The two handles of a small bolt cutter hinge on one pin, which also carries the return spring's bush.

- Four steel ears, each 2 mm thick with a 5 mm hole, sit in two pairs. The outermost faces are 14.1 mm apart. One ear of each pair belongs to each handle.
- Between the pairs is a loose bush with a 5.2 mm bore.
- Both handles turn, 38° against each other, and neither may be clamped.
- Up to 2.8 kN passes from one handle to the other, half in each pair of ears.
- The tool lies flat on its grips, 8.2 mm below the middle of the ear stack; the pin may not reach lower. Above the stack there is 3 mm of room.
- Joined for life; outdoor use.
- One per tool, 100,000 a year.

Neither handle may be gripped, so the pin is closed on itself and not on the ears. Its shank is 14.2 mm long, 0.1 mm more than the stack. The 4 mm tenon is spun over directly on the end of the shank, and that shoulder fixes the end play.

The shank is ground to 4.94 mm for 0.06 mm of play in the ears. Between the ears of each pair it carries 1400 N over 19.2 mm², or 73 MPa in shear.

The lower head has to be flat: 6.5 mm across and 1.1 mm high, it ends level with the grips. The upper one has more room and is a 7.2 mm dome, 2.2 mm high. Cold-headed 23MnB4 suits both the load and the spinning. The pin is blackened.

The part in CadQuery (millimetres):

```python
"""Centre rivet."""

import math

import cadquery as cq

JAW_HOLE, PLATE_HOLE, HANDLE_HOLE, TENON_HOLE = 7.5, 6, 5, 4
JAW_PLAY, HANDLE_PLAY, END_PLAY = 0.03, 0.06, 0.1  # off the rivets' shanks, and along them
JAW_T = 5.5
PLATE_T = 3
SHEET = 2
GAP = JAW_T + 0.3
SIDE = GAP / 2 + SHEET
JOGGLE = SHEET + 0.15
RIVETS = {"jaw": (JAW_HOLE - JAW_PLAY, JAW_T + END_PLAY, PLATE_HOLE, (PLATE_T, PLATE_T), [(7.6, 0.4, 2)] * 2),
          "tail": (HANDLE_HOLE - HANDLE_PLAY, SHEET + GAP, TENON_HOLE, (None, SHEET), [(7.2, 0.4, 1.8)] * 2),
          "centre": (HANDLE_HOLE - HANDLE_PLAY, 2 * (SIDE + JOGGLE) + END_PLAY, TENON_HOLE, (None, 0), [(7.2, 1, 2.2), (6.5, 0.6, 1.1)])}
TENON_SLIP, POINT = 0.1, 0.4  # a blank's tenon slips into its hole, and swells tight as it is set
kind = "centre"
stand = None

shank, length, tenon, sheets, heads = RIVETS[kind]
pin = cq.Workplane("XY").circle(shank / 2).extrude(length / 2, both=True)
for up, sheet, (across, rim, high) in zip((1, -1), sheets, heads):
    face = length / 2 + (sheet or 0)
    if stand and sheet is not None:
        r, end = (tenon - TENON_SLIP) / 2, face + stand
        profile = cq.Workplane("XZ").polyline(
            [(x, up * z) for x, z in ((0, 0), (r, 0), (r, end - POINT), (r - POINT, end), (0, end))]
        ).close()
    else:
        crown = (0, up * (face + high))
        dome = ((across / 2) ** 2 + (high - rim) ** 2) / (2 * (high - rim))  # radius of the domed top
        half = math.asin(across / 2 / dome) / 2
        middle = (dome * math.sin(half), up * (face + high - dome * (1 - math.cos(half))))
        profile = (
            cq.Workplane("XZ")
            .lineTo(tenon / 2, 0)
            .lineTo(tenon / 2, up * face)
            .lineTo(across / 2, up * face)
            .lineTo(across / 2, up * (face + rim))
            .threePointArc(middle, crown)
            .close()
        )
    pin = pin.union(profile.revolve(360, (0, 0, 0), (0, 1, 0)))

result = pin
```
